The forearm of a welding robot links a turning hub to the wrist's fork and shelters the cables between them. With the hub's front face and the roll axis as datum, and angles counted from the left side upward, the hub is a 150 mm disc, 10 mm thick, with eight M8 threads on a 136 mm circle (0, 17, 48, 132, 163, 180, 228 and 312°) and a 5 mm dowel 62 mm below the axis; the fork joins 414 mm ahead on a 106 mm spigot, with six M6 on a 122 mm circle (55, 125, 205, 250, 290 and 335°) and a dowel at 0°. A 53 mm hose tube runs along the axis with two looms beside it, which are tied 194 and 300 mm ahead and unplugged between these points from the left side. Bending reaches 1,020 N m and twist 65 N m; weight matters, and we build 1,500 a year among weld spatter.

A closed tube is the lightest shape for bending and twist, and this one must be hollow anyway. It is sand cast in A356 round a core, treated to T6, then milled at both ends and on one side.

The middle is 108 mm wide and about 124 mm high, with 7 to 8 mm walls. Top and bottom carry 1,020 N m at about 14 MPa (1,020,000/(117 × 90 × 7)), so stiffness and sound casting set the wall, not strength.

At the rear, a 160 mm flange holds the 10 mm deep hub socket and leaves 14 mm under the M8 screws. Pockets cast into the tube let a driver reach the upper and lower screws. Two M8 jacking threads push the arm off its hub. The front flange is 156 mm across.

A 280 × 48 mm window on the left gives access to the plugs, inside a milled face for a cover with ten M4 screws. Cast rungs in the window hold the loom ties.

The model, in FreeCAD:

```python
"""Upper arm. X runs forward along the roll axis, Y to the left and Z up; the hub's front face lies at x = 286."""

import FreeCAD as App
import Part
from FreeCAD import Vector
from math import acos, atan2, cos, dist, pi, radians, sin, tan


def polar(radius, angle, centre=(0, 0)):
    return centre[0] + radius * cos(radians(angle)), centre[1] + radius * sin(radians(angle))


def bolt_square(width, height, centre=(0, 0)):
    return [(centre[0] + i * width / 2, centre[1] + j * height / 2) for i, j in ((-1, -1), (1, -1), (1, 1), (-1, 1))]


def shifted(spots, centre, angle=0):
    return [polar(v, angle + 90, polar(u, angle, centre)) for u, v in spots]


def home_mark(side, at, *spots):
    """At a joint's zero, this dot stands beside its partner on the next link."""
    return "drill", side, at, spots, 3, 2.5


CENTRE = (0, 0)
PITCH = {3: 0.5, 4: 0.7, 5: 0.8, 6: 1, 8: 1.25, 10: 1.5, 12: 1.75, 16: 2}
TAP_DRILL = {3: 2.5, 4: 3.3, 5: 4.2, 6: 5, 8: 6.8, 10: 8.5, 12: 10.2, 16: 14}
CLEAR = {3: 3.4, 4: 4.5, 5: 5.5, 6: 6.6, 8: 9, 10: 11, 12: 13.5, 16: 18}
DRILL_POINT, TAP_RUN_OUT = 140, 2  # degrees; pitches
LEAD_IN = 0.5
STOCK = 2
DRAFT = 1.5
DOWEL_D = 5
BARREL_R = 80
HUB_X = 286
HUB_D = 150
ARM_SPOTS, JACK_SPOTS = ([polar(68, angle) for angle in angles] for angles in ((0, 17, 163, 180, 48, 132, 228, 312), (-17, 197)))
ARM_DOWEL = [(0, -62)]
TUBE_X, TUBE_FLANGE_X, ROOT_D, ROOT_PILOT = (276, 700), 300, 156, 106
TUBE_ROWS = [(290, -54, 54, -76, 76, 50, 46), (350, -54, 54, -66, 75, 44, 44), (440, -54, 54, -50, 74, 26, 42),
             (560, -54, 54, -49, 72, 24, 42), (640, -54, 54, -51, 71, 26, 42), (666, -60, 60, -58, 72, 42, 50), (690, -75, 75, -75, 75, 70, 70)]
TUBE_ROOM = [(280, -38, 38, -38, 40, 35, 35), (345, -40, 40, -39, 52, 32, 36), (400, -47, 47, -42, 67, 24, 38),
             (640, -47, 47, -42, 64, 22, 37), (680, -42, 42, -40, 54, 30, 38), (708, -40, 40, -40, 51, 36, 37)]
SIDE_PLATE_AT = (480, 5)
SIDE_PLATE = (338, 82, 33)
SIDE_PLATE_Y = 56
SIDE_PLATE_SPOTS = [(x, z) for x in (-135, -85, 0, 85, 135) for z in (-33, 33)]
LOOM_BARS, LOOM_BAR_D, LOOM_BAR_SPAN = [(480, 46), (586, 46)], 8, 22  # two rungs in the window, to which the wrist's looms are tied
ROOT_SPOTS, ROOT_DOWEL = [polar(61, angle) for angle in (55, 125, 205, 250, 290, 335)], [polar(61, 0)]
MATCH_MARK_ANGLE = 32
UPPER_ARM_BLENDS = [(1.5, (480, 51, -36)), (4, (686, 53, -52)), (2, (300, -54, 2), (300, 54, 2))]
# facing: side, at, low, high, stock; seat: side, at, spot, d, depth; drill, ream or tap: side, at, spots, d, depth
UPPER_ARM_CUTS = {
    "plate face": ("facing", "+Y", SIDE_PLATE_Y, (308, -40), (652, 50), STOCK),
    "plate threads": ("tap", "+Y", SIDE_PLATE_Y, shifted(SIDE_PLATE_SPOTS, SIDE_PLATE_AT), 4, 15),
    "rear face": ("facing", "-X", TUBE_X[0], (-84, -84), (84, 84), STOCK),
    "hub seat": ("seat", "-X", TUBE_X[0], CENTRE, HUB_D, HUB_X - TUBE_X[0]),
    "hub screws": ("drill", "-X", HUB_X, ARM_SPOTS, CLEAR[8], 15),
    "jacking threads": ("tap", "-X", HUB_X, JACK_SPOTS, 8, 17),
    "home mark": home_mark("+Y", BARREL_R, (TUBE_X[0] + 4, 0)),
    "hub dowel": ("ream", "-X", HUB_X, ARM_DOWEL, DOWEL_D, 7),
    "front face": ("facing", "+X", TUBE_X[1], (-82, -82), (82, 82), STOCK),
    "fork seat": ("seat", "+X", TUBE_X[1], CENTRE, ROOT_PILOT, 4),
    "fork threads": ("tap", "+X", TUBE_X[1], ROOT_SPOTS, 6, 15),
    "fork dowel": ("ream", "+X", TUBE_X[1], ROOT_DOWEL, DOWEL_D, 6),
}
WAY = {"+X": Vector(1, 0, 0), "-X": Vector(-1, 0, 0), "+Y": Vector(0, 1, 0), "+Z": Vector(0, 0, 1)}


def plane(axis, at):
    """The place of a sketch: (y, z) across X, (x, z) across Y and (x, y) across Z."""
    x, y, z = Vector(1, 0, 0), Vector(0, 1, 0), Vector(0, 0, 1)
    turn = {"X": App.Rotation(y, z, x), "Y": App.Rotation(x, z, Vector(0, -1, 0)), "Z": App.Rotation()}[axis]
    return App.Placement(WAY["+" + axis] * at, turn)


def mount(side, at, spot=CENTRE):
    """The place on a face, with z toward that side and x as in the sketch."""
    sketch = plane(side[1], at)
    x, z = sketch.Rotation.multVec(Vector(1, 0, 0)), WAY[side]
    return App.Placement(sketch.multVec(Vector(spot[0], spot[1], 0)), App.Rotation(x, z.cross(x), z))


def rounded(corners):
    """The circles in the corners (u, v, radius) of an anticlockwise polygon; a hollow corner's radius is negative."""
    circles = []
    for k, (u, v, r) in enumerate(corners):
        corner = Vector(u, v, 0)
        back, on = ((Vector(*corners[(k + step) % len(corners)][:2], 0) - corner).normalize() for step in (-1, 1))
        centre = corner + (back + on).normalize() * (r / sin(acos(back.dot(on)) / 2))
        circles.append((centre.x, centre.y, r if on.cross(back).z > 0 else -r))
    return circles


def oblong(width, height, r=0, centre=CENTRE, angle=0):
    return [(*spot, r) for spot in shifted(bolt_square(width - 2 * r, height - 2 * r), centre, angle)]


def tangents(circles):
    """Where an outline that wraps the circles meets each, crowns it and leaves it."""
    normals = [atan2(b[1] - a[1], b[0] - a[0]) - acos((a[2] - b[2]) / dist(a[:2], b[:2])) for a, b in zip(circles, circles[1:] + circles[:1])]
    arcs = []
    for (u, v, r), meets, leaves in zip(circles, normals[-1:] + normals, normals):
        swept = (leaves - meets) % (2 * pi) - (2 * pi if r < 0 else 0)
        arcs.append([Vector(u + r * cos(meets + part * swept), v + r * sin(meets + part * swept), 0) for part in (0, 0.5, 1)])
    return arcs


def outline(circles):
    if len(circles) == 1:
        u, v, r = circles[0]
        return Part.Wire([Part.Circle(Vector(u, v, 0), Vector(0, 0, 1), r).toShape()])
    arcs, rim = tangents(circles), []
    for circle, arc, following in zip(circles, arcs, arcs[1:] + arcs[:1]):
        if circle[2]:
            rim.append(Part.Arc(*arc).toShape())
        rim.append(Part.LineSegment(arc[2], following[0]).toShape())
    return Part.Wire(rim)


def pad(axis, circles, start, end, edge=(0, 0)):
    """An extrusion with an edge radius at its start and its end."""
    way = WAY["+" + axis]
    first = Part.Face(outline(circles)).transformed(plane(axis, start).toMatrix())
    feature = first.extrude(way * (end - start))
    for at, radius in zip((start, end), edge):
        if radius:
            feature = feature.makeFillet(radius, [e for e in feature.Edges if abs(e.CenterOfMass.dot(way) - at) < 0.001])
    return feature


def bosses(axis, spots, d, start, end, edge=(0, 0)):
    return [pad(axis, [(*spot, d / 2)], start, end, edge) for spot in spots]


def middle(edge):
    return edge.valueAt(edge.getParameterByLength(edge.Length / 2))


def blend(part, rows):
    """Cast fillets, row by row, on the edges whose middles lie nearest to the row's points."""
    for radius, *points in rows:
        edges = [min(part.Edges, key=lambda edge: (middle(edge) - Vector(*point)).Length) for point in points]
        part = part.makeFillet(radius, edges)
    return part


def even(rows, step=16):
    """Rows at even steps, on curves that pass through the given ones and never overshoot."""
    rates = [[(v - u) / (b[0] - a[0]) for u, v in zip(a, b)] for a, b in zip(rows, rows[1:])]
    slopes = [rates[0], *([2 * p * q / (p + q) if p * q > 0 else 0 for p, q in zip(a, b)] for a, b in zip(rates, rates[1:])), rates[-1]]
    count = round((rows[-1][0] - rows[0][0]) / step)
    for i in range(count + 1):
        at = rows[0][0] + (rows[-1][0] - rows[0][0]) * i / count
        k = max(j for j in range(len(rates)) if rows[j][0] <= at)
        h = rows[k + 1][0] - rows[k][0]
        t = (at - rows[k][0]) / h
        yield [(1 + 2 * t) * (1 - t) ** 2 * a + t * (1 - t) ** 2 * h * p + t * t * (3 - 2 * t) * b + t * t * (t - 1) * h * q
               for a, b, p, q in zip(rows[k], rows[k + 1], slopes[k], slopes[k + 1])]


def sculpt(axis, rows, parting=None, step=16):
    """A smooth loft through the rows; its flanks lean in from the parting at that y."""
    sections = []
    for at, u0, u1, v0, v1, low, high in even(rows, step):
        corners = [(u0, v0, low), (u1, v0, low), (u1, v1, high), (u0, v1, high)]
        if parting is not None:
            a = tan(radians(DRAFT)) * (u1 - parting)
            corners = [(u0, v0 + a, low), (parting, v0, 0), (u1, v0 + a, low), (u1, v1 - a, high), (parting, v1, 0), (u0, v1 - a, high)]
        sections.append(outline(rounded(corners)).transformed(plane(axis, at).toMatrix()))
    return Part.makeLoft(sections, True, False, False, 8)


def pilot_hole(kind, d, depth):
    """Diameter and depth of what is drilled first."""
    if kind == "tap":
        return TAP_DRILL[d], depth + TAP_RUN_OUT * PITCH[d]
    return (round(d - 0.2, 1), depth + 1) if kind == "ream" else (d, depth)


def machine(part, cuts):
    """Takes the faces, seats and holes of a list off the part, all at once."""
    chips = []
    for kind, side, at, *sizes in cuts.values():
        if kind == "facing":
            (u0, v0), (u1, v1), stock = sizes
            field = Part.makePlane(u1 - u0, v1 - v0, Vector(u0, v0, 0)).transformed(plane(side[1], at).toMatrix())
            chips.append(field.extrude(WAY[side] * (stock + 1)))
            continue
        spots, d, depth = sizes
        r = d / 2
        if kind == "seat":
            # Every seat that takes a bearing, seal, pilot or bush has a chamfered mouth.
            section, spots = [(0, 0), (0, -depth), (r, -depth), (r, -LEAD_IN), (r + LEAD_IN, 0)], [spots]
        else:
            pilot_d, pilot_depth = pilot_hole(kind, d, depth)
            point = pilot_d / 2 / tan(radians(DRILL_POINT / 2))
            step = [(pilot_d / 2, -depth), (r, -depth)] if pilot_d < d else []
            section = [(0, 0), (0, -pilot_depth - point), (pilot_d / 2, -pilot_depth), *step, (r, 0)]
        profile = Part.makePolygon([Vector(x, 0, z) for x, z in section + section[:1]])
        tool = Part.Face(profile).revolve(Vector(0, 0, 0), Vector(0, 0, 1), 360)
        chips += [tool.transformed(mount(side, at, spot).toMatrix()) for spot in spots]
    return part.cut(chips)


def upper_arm_casting():
    arm = sculpt("X", TUBE_ROWS, parting=0)
    arm = arm.fuse(pad("Y", oblong(*SIDE_PLATE, SIDE_PLATE_AT), 20, SIDE_PLATE_Y + STOCK))
    for y, z in ARM_SPOTS[-4:]:
        arm = arm.cut(pad("X", [(y, z, 9), (1.5 * y, 1.7 * z, 16)], TUBE_FLANGE_X - 11, TUBE_FLANGE_X + 48, (0, 6)))
    arm = arm.fuse(bosses("X", [CENTRE], 2 * BARREL_R, TUBE_X[0] - STOCK, TUBE_FLANGE_X, (0, 3)))
    root = bosses("X", [CENTRE], ROOT_D, TUBE_X[1] - 14, TUBE_X[1] + STOCK, (3, 0))[0]
    root.rotate(Vector(0, 0, 0), Vector(1, 0, 0), MATCH_MARK_ANGLE)  # its seam goes under the match mark
    arm = arm.fuse(root)
    mark = oblong(14, 22, 2, polar(75, MATCH_MARK_ANGLE), MATCH_MARK_ANGLE)
    arm = arm.fuse(pad("X", mark, TUBE_X[1] - 18, TUBE_X[1] + STOCK))  # match mark
    arm = arm.cut(sculpt("X", TUBE_ROOM, step=25))
    arm = arm.cut(bosses("X", [CENTRE], 74, TUBE_X[0] - 5, HUB_X))
    arm = arm.cut(pad("Y", oblong(280, 48, 22, (SIDE_PLATE_AT[0] + 10, SIDE_PLATE_AT[1])), 20, 70))
    arm = blend(arm.removeSplitter(), UPPER_ARM_BLENDS)
    for y, z in ARM_SPOTS[-2:]:  # the lower pockets run out, so that a straight driver reaches their screws
        arm = arm.cut(pad("X", [(y, z, 9.5), (1.6 * y, z - 6, 17)], TUBE_FLANGE_X, TUBE_FLANGE_X + 130, (0, 6)))
    for x, y in LOOM_BARS:
        rails = [x - LOOM_BAR_SPAN / 2, x + LOOM_BAR_SPAN / 2]
        arm = arm.fuse(bosses("Z", [(rail, y) for rail in rails], LOOM_BAR_D, -35, 47))
        arm = arm.fuse(bosses("X", [(y, SIDE_PLATE_AT[1])], LOOM_BAR_D - 1, *rails))
    return arm.removeSplitter()


result = machine(upper_arm_casting(), UPPER_ARM_CUTS).removeSplitter()
Part.show(result)
```
